Two hinged jaws of a pinch tool must open by themselves; this piece pushes them apart.

- It sits round the 3.0 mm hinge pin, between walls 6.6 mm apart.
- It acts on the inner faces of the two webs, each 7.5 mm from the pin's axis. The webs stand 26° apart when open and 2° when shut.
- Torque on the jaws: at least 85 N·mm when open, to beat friction, and at most 200 N·mm when shut, to spare the fingers.
- Stops land on one web from 9.3 mm ahead of the axis; stay behind them.
- A lock part works midway between the webs from 6 mm ahead of the axis; stay clear of it.
- It is fitted slack and loaded as the jaws are pressed together.
- 500,000 a year, indoors.

A torsion spring fits round the pin and needs no seats: one straight leg presses its end on each web. It is spring steel wire, wound on an automatic coiler, stress relieved at 250 °C and oiled.

The wire is 1.1 mm and the mean coil diameter 5.5 mm, an index of 5. The 4.3 turns take up 6.0 mm of the 6.6 mm between the walls. Counting the legs as 0.39 turn, the rate is 206,000 × 1.1⁴ / (64 × 5.5 × 4.67) = 184 N·mm per radian, or 3.2 per degree.

Wound up 32° when open and 56° when shut, it gives 102 and 179 N·mm, inside both limits. The bore shrinks from 4.4 to about 4.2 mm and still clears the pin.

The 10 mm legs end about 8 mm ahead of the axis, behind the stops, and slope out from the coil to the webs, clear of the lock. Bending stress when shut is 32 × 179 / (π × 1.1³) = 1,370 MPa, and the coil's curvature raises it to about 1,610 at the inside, so the wire must be a high-strength grade.

The model, in FreeCAD:

```python
"""Spring. Left-hand coil about z from z = 0; the first leg comes in along -y. Its ends are alike.

Drawn as it sits in the open jaws, already wound up 32 degrees, with its legs 79 degrees apart.
Coil it so that they stand 111 degrees apart when slack.
"""

from math import asin, atan2, cos, degrees, hypot, radians, sin
import FreeCAD as App
import Part
from FreeCAD import Vector

OPENING = 26  # between the webs, at rest
SHEET = 1.0
BACK = -8.5  # outer face of the web
FLOOR = BACK + SHEET
WIRE_D, COIL_R, COIL_PITCH, COILS = 1.1, 2.75, 1.15, 4
LEG = 10  # it ends behind the stops
LEG_SPLAY = degrees(asin((-FLOOR - WIRE_D / 2) / hypot(LEG, COIL_R)) - atan2(COIL_R, LEG))
WRAP = 360 * COILS + 180 - OPENING - 2 * LEG_SPLAY
COIL_L = COIL_PITCH * WRAP / 360

coil = Part.makeHelix(COIL_PITCH, COIL_L, COIL_R, 0, True).Edges[0]
start, end = coil.Vertexes[0].Point, coil.Vertexes[-1].Point
turn = radians(WRAP)
path = Part.Wire(
    [
        Part.makeLine(start + Vector(0, LEG, 0), start),
        coil,
        Part.makeLine(end, end + Vector(-LEG * sin(turn), -LEG * cos(turn), 0)),
    ]
)

profile = Part.Wire([Part.makeCircle(WIRE_D / 2, Vector(COIL_R, LEG, 0), Vector(0, -1, 0))])
spring = path.makePipeShell([profile], True, False, 0)

result = spring
Part.show(result)
```
